- Two of these drive each rubber track belt of a seabed crawler, one at each end of a drum. One design must serve both ends.
- Distances run from the belt's middle.
- Belt: inner face at radius 118.5, 12 pitches round the wheel. Lugs stand at 35 to 51; they are 14 high, 22 long at the root and 12 at the tip. Steel clips run at 56 to 82.
- Drum: 140 in diameter, ending at 42, with six M6 threads 15 deep on a 130 circle.
- Outboard, the drum's neck of 112.8 passes through the wheel, and a disc 200 across bears on its face at 79.
- Inboard, a fixed housing of 110 passes through, and a fixed flange begins at 82. Two fixed braces begin at 81, beyond radius 78. Grains over 1.5 mm must stay out of the drum.
- Load: 720 N peak each.
- Wet sand and seawater; 80 a year.

Lugs and steel clips both run on this wheel, in wet sand, so it is HDPE, turned from a slice of rod and then milled. It is 45 wide: a smooth rim of 26 under the clips, and 19 with twelve notches for the lugs.

The notches go down to radius 101, 3.5 under the lugs' tips, and are 25.6 wide at the rim for a lug of 22. One lug taking the whole 720 N on 16 x 13.9 mm presses with 3.2 MPa.

The 113 bore clears the inboard housing by 1.5, which is the grain limit, and also takes the drum's neck. A recess 8 deep centres the wheel on the drum.

Six 9.1 holes take steel sleeves, so the screws' preload doesn't creep away in the plastic. Counterbores 20 deep sink the inboard heads. Six 24 mm holes let sand out of the inboard wheel; outboard the disc covers them.

The part in build123d (millimetres):

```python
"""Sprocket. The smooth rim runs on the clips, the notched one drives the lugs; sand leaves through the holes.
Z runs from the wheel's face at 79 toward the belt's middle."""

import math
from typing import NamedTuple
from build123d import *

TEETH = 12
BELT_R = 118.5
WHEEL_R = BELT_R - 0.1
SLEEVE_D = 9  # steel sleeves take the screws' preload off the polyethylene
SPROCKET_W = 45
SMOOTH_W = 26
NOTCH_R = 101
DRUM_SEAT = 8
SPROCKET_SINK = 20
SAND_D, SAND_R = 24, 85
DRUM_D = 140
SPROCKET_BORE = 113
DRUM_PCD = 130
UP = (0, 0, 1)
TOP = (Align.CENTER, Align.CENTER, Align.MAX)


class Holes(NamedTuple):
    """Like holes that enter at the points and run along one way."""
    points: list
    along: tuple
    d: float
    depth: float
    blind: bool = False
    tap: float = 0
    tap_depth: float = 0
    pitch: float = 0
    sink: float = 0
    counter: tuple = ()
    ream: bool = False


def ring(pcd, count, z, start=0):
    return [(pcd / 2 * math.cos(a), pcd / 2 * math.sin(a), z) for a in (math.radians(start + 360 * k / count) for k in range(count))]


def mouths(holes, sunk=0):
    """Each hole's place, its Z pointing out of the hole."""
    way = Vector(holes.along).normalized()
    return [Location(Plane(Vector(p) + way * sunk, z_dir=-way)) for p in holes.points]


def half_section(points):
    """The face between the points (radius, z), ready to revolve."""
    with BuildSketch(Plane.XZ) as section:
        Polygon(*points, align=None)
    return section.sketch


def drill(*groups):
    """Cuts holes in the part that is being built."""
    for h in groups:
        r = h.d / 2
        wall = [(r, 0)]
        if h.tap:
            wall = [(h.tap / 2, 0), (h.tap / 2, -h.tap_depth)] + [(r, -h.tap_depth)] * h.blind
        elif h.sink:
            wall = [(h.sink / 2, 0), (r, r - h.sink / 2)]
        elif h.counter:
            wall = [(h.counter[0] / 2, 0), (h.counter[0] / 2, -h.counter[1]), (r, -h.counter[1])]
        if h.blind or not h.tap:
            wall.append((r, -h.depth))
        cutter = Solid.revolve(half_section([(0, 0), *wall, (0, -h.depth - 0.6 * r * h.blind)]).face(), 360, Axis.Z)
        with Locations(*mouths(h)):
            add(cutter, mode=Mode.SUBTRACT)


def mirrored(points, about="X"):
    """A closed outline from its half on one side of an axis."""
    return [*points, *[(x, -y) if about == "X" else (-x, y) for x, y in points[::-1]]]


def rounded(points, radius, keep=lambda v: False):
    with BuildSketch() as outline:
        Polygon(*points, align=None)
        fillet([v for v in outline.vertices() if not keep(v)], radius)
    return outline.sketch


SPROCKET_SCREWS = Holes(ring(DRUM_PCD, 6, 0), UP, SLEEVE_D + 0.1, SPROCKET_W, counter=(13, SPROCKET_SINK))


def sprocket_notch():
    return rounded(mirrored([(NOTCH_R, 7), (NOTCH_R + 30, 17)])[::-1], 5)


with BuildPart() as sprocket:
    with BuildSketch():
        Circle(WHEEL_R)
        Circle(SPROCKET_BORE / 2, mode=Mode.SUBTRACT)
        with PolarLocations(SAND_R, 6, 30):
            Circle(SAND_D / 2, mode=Mode.SUBTRACT)
    extrude(amount=SPROCKET_W)
    with BuildSketch(Plane.XY.offset(SMOOTH_W)):
        with PolarLocations(0, TEETH):
            add(sprocket_notch())
    extrude(amount=SPROCKET_W, mode=Mode.SUBTRACT)
    with Locations((0, 0, SPROCKET_W)):
        Cylinder(DRUM_D / 2 + 0.1, DRUM_SEAT, align=TOP, mode=Mode.SUBTRACT)
    drill(SPROCKET_SCREWS)

result = sprocket.part
```
